We need a lid for the belt and gear case that drives a robot vacuum's roller. Origin on the roller's axis: x rearward, y up, z outward from the case's mounting face.

- The case is open at z 14. Its edge is a band round circles of radius 12.05 at (0, 0), 16.25 at (0, 12.6) and 12.85 at (−13.3, 34.8), with a 1.55 mm wall.
- Pilots for 2.2 screws at (±17.5, 5) and (1.5, 37.5).
- A 3 mm pin at (0, 12.6) ends at z 15.5 and needs support. Its pulley ends at z 12.8; the pulley's flange, radius 13.5, starts at z 7.6.
- The drive gear on the origin must not leave its bush. Its flat face, round a 3.6 mm hole, is at z 7.1.
- The next module's wall is at z 18.

Peak loads on the pin: 14 N at z 4.7, and 4 N plus belt tension at z 10.6. Dusty. 60,000 a year.

The lid closes the case and also carries the free end of the pulley's pin. If both loads add up, that end sees about 7 N plus its share of belt tension, which a short plastic seat can take. I mould it in ABS, 1.6 mm thick.

The pin's seat is a 3.04 mm blind bore in a 6 mm boss. The boss stands 1 mm inward, to z 13, and 1.2 mm outward, to z 16.8. So the pin is shut in without a clip, 0.2 mm remains to the pulley, and 1.2 mm to the next module.

A 3 mm finger reaches in to z 7.3 and stops the drive gear after 0.2 mm. It stands 3 mm below the gear's axis: on the axis it would run into the pulley's flange, but here it clears it by about 0.5 mm and still meets the gear's face.

A 0.8 mm high lip fits inside the case's wall with 0.1 mm to spare and lines the pin up before the three screws go in.

A strip 5.6 mm wide and 1.6 mm thick joins the screw ear at (17.5, 5) to the plate, centred on y 5 and running from the hole to x 10. A plain 5.6 mm disc would overlap the plate by only 0.02 mm there, which leaves a neck 0.7 mm wide that the screw would break.

The model, in CadQuery:

```python
"""Roller side cover."""

import math
import cadquery as cq

THIN = 1.6
RIB = 1.2
FINE = 0.6
PLAY = 0.2
TIGHT = 0.04
CLEAR_S = 2.4
BOSS_S = 5
ROLLER_STAGE = (0.6, 12, 30)
ROLLER_GEAR_Z = (2.2, 7.1)
PULLEY_Y = ROLLER_STAGE[0] * (ROLLER_STAGE[1] + ROLLER_STAGE[2]) / 2
BELT_W = 4
BELT_Z = 8.6
BELT_C = 25.86
BELT_HEADING = 121
ROLLER_MOTOR_AT = (BELT_C * math.cos(math.radians(BELT_HEADING)), PULLEY_Y + BELT_C * math.sin(math.radians(BELT_HEADING)))
DRIVE_DEPTH = 14
DRIVE_SCREWS = [(-17.5, 5), (17.5, 5), (1.5, 37.5)]


def polar(r, angle, centre=(0, 0)):
    return centre[0] + r * math.cos(math.radians(angle)), centre[1] + r * math.sin(math.radians(angle))


def taper(height, angle=FINE):
    return height * math.tan(math.radians(angle))


def hull(*circles):
    """The outline, at DRIVE_DEPTH, of a band round (x, y, r) circles; they are listed anticlockwise."""
    turns = [math.degrees(math.atan2(b[1] - a[1], b[0] - a[0]) - math.acos((a[2] - b[2]) / math.dist(a[:2], b[:2])))
             for a, b in zip(circles, circles[1:] + circles[:1])]
    band = cq.Workplane("XY", origin=(0, 0, DRIVE_DEPTH)).moveTo(*polar(circles[0][2], turns[-1], circles[0]))
    for k, (c, following) in enumerate(zip(circles, circles[1:] + circles[:1])):
        wrap = (turns[k] - turns[k - 1]) % 360
        band = band.threePointArc(polar(c[2], turns[k] - wrap / 2, c), polar(c[2], turns[k], c))
        band = band.lineTo(*polar(following[2], turns[k], following))
    return band.close()


def drive_plan(inset=0):
    return hull((0, 0, 12.2 - inset), (0, PULLEY_Y, 16.4 - inset), (*ROLLER_MOTOR_AT, 13 - inset))


face, ear = DRIVE_DEPTH + THIN, BOSS_S + 0.6
front, rear, top = DRIVE_SCREWS
ears = (
    cq.Workplane("XY", origin=(0, 0, DRIVE_DEPTH))
    .pushPoints([front, top])
    .circle(ear / 2)
    .extrude(THIN)
)
rear_ear = hull((*rear, ear / 2), (10, rear[1], ear / 2)).extrude(THIN)  # a plain disc at the rear would barely touch the plate
cover = drive_plan(taper(DRIVE_DEPTH)).extrude(THIN).union(ears).union(rear_ear)

# locates in the case
rim = drive_plan(THIN + 0.2).extrude(-0.8).cut(drive_plan(THIN + 1.2).extrude(-0.8))
cover = cover.union(rim)

# keeps the drive gear in its bush
gear_tip = ROLLER_GEAR_Z[1] + PLAY
cover = cover.union(
    cq.Workplane("XY", origin=(0, -3, gear_tip))
    .circle(3 / 2)
    .extrude(DRIVE_DEPTH - gear_tip, taper=-FINE)
)

# pulley shaft: a boss on either side of the plate, and a blind bore with a lead-in
mouth = BELT_Z + BELT_W + 0.4
shaft_r = (3 + TIGHT) / 2
cover = cover.union(
    cq.Workplane("XY", origin=(0, PULLEY_Y, mouth))
    .circle(6 / 2)
    .extrude(face + RIB - mouth)
)
cover = cover.cut(
    cq.Workplane("XZ", origin=(0, PULLEY_Y, 0))
    .polyline([(0, mouth), (shaft_r + 0.3, mouth), (shaft_r, mouth + 0.3), (shaft_r, face), (0, face)])
    .close()
    .revolve(360, (0, 0, 0), (0, 1, 0))
)

cover = cover.cut(
    cq.Workplane("XY", origin=(0, 0, DRIVE_DEPTH))
    .pushPoints(DRIVE_SCREWS)
    .circle(CLEAR_S / 2)
    .extrude(THIN)
)

result = cover
```
